A glazed cabinet door turns on a pin at its foot. The pin stands outside the cabinet's sill, so something has to reach out and carry it. Origin on the pivot's axis, at the sill's underside; x outward, y rearward.

- Sill: from x −39.4 to −14, flat underneath, with M5 threads at x −26.7, y −45.7 and −18.7.
- Plastic bush for the pin: 8 outside, pressed in from above. Its 1 mm flange lies on top; the 4.5 below that must stand through, because the bush's length sets the door's end play.
- A scanner looks out from 12 below the sill.
- Stay inside the door's outer face, at x 13.5.
- Door 22 N, plus 100 N from someone leaning on it.
- The same piece serves left and right; 300 a year.

A flat plate under the sill is enough, and turned over it fits the other side. I cut it by laser from 3.42 mm 5052-H32. The thickness has a ceiling: the bush must stand through, and here it does so by 1.1. The plate also keeps well above the scanner's view.

The pivot lies 26.7 outside the screws that hold the plate up, so 122 N bends it with 3.3 N m. Even if only 40 mm of its width works, that is 42 MPa, about a quarter of the alloy's yield strength.

The outline is 47.4 × 65.7 with 5 mm corners. It reaches 10 past the pivot on both outer sides, so 6 of metal surrounds the hole. The 8 mm seat is reamed in a jig, as a laser-cut wall is too rough for the press fit. The two screw holes are 5.5. The lug is powder coated with the seat plugged, as powder on its wall would narrow the hole by 0.1 or more and squeeze the bush onto the pin.

CAD program (build123d, mm):

```python
"""Pivot lug. Origin on the pivot, in the middle of the plate."""

from build123d import *

CUT = Mode.SUBTRACT
SHELF_T = 3.42
CLEARANCE = {2.9: 3.2, 3: 3.4, 4: 4.5, 5: 5.5, 6: 6.6, 8: 9, 10: 10.5}
DEPTH = 590
POST_X = 223.3
TUBE = 25.4
POST_IN = POST_X - TUBE / 2
PIVOT_LUG_YS = (505, 532)
PIVOT_X = 250
PIVOT_Y = 39.3
PIVOT_HOLE = 8
FOOT_T = SHELF_T


def span(us, vs, radius=0, mode=Mode.ADD):
    """A rectangle between two pairs of coordinates, in the open sketch."""
    with Locations((sum(us) / 2, sum(vs) / 2)):
        size = abs(us[1] - us[0]), abs(vs[1] - vs[0])
        RectangleRounded(*size, radius, mode=mode) if radius else Rectangle(*size, mode=mode)


with BuildPart() as lug:
    with BuildSketch():
        holes = [(POST_X - PIVOT_X, y + PIVOT_Y - DEPTH) for y in PIVOT_LUG_YS]
        span((POST_IN + 2 - PIVOT_X, 10), (holes[0][1] - 10, 10), 5)
        Circle(PIVOT_HOLE / 2, mode=CUT)
        with Locations(*holes):
            Circle(CLEARANCE[5] / 2, mode=CUT)
    extrude(amount=FOOT_T / 2, both=True)

result = lug.part
```
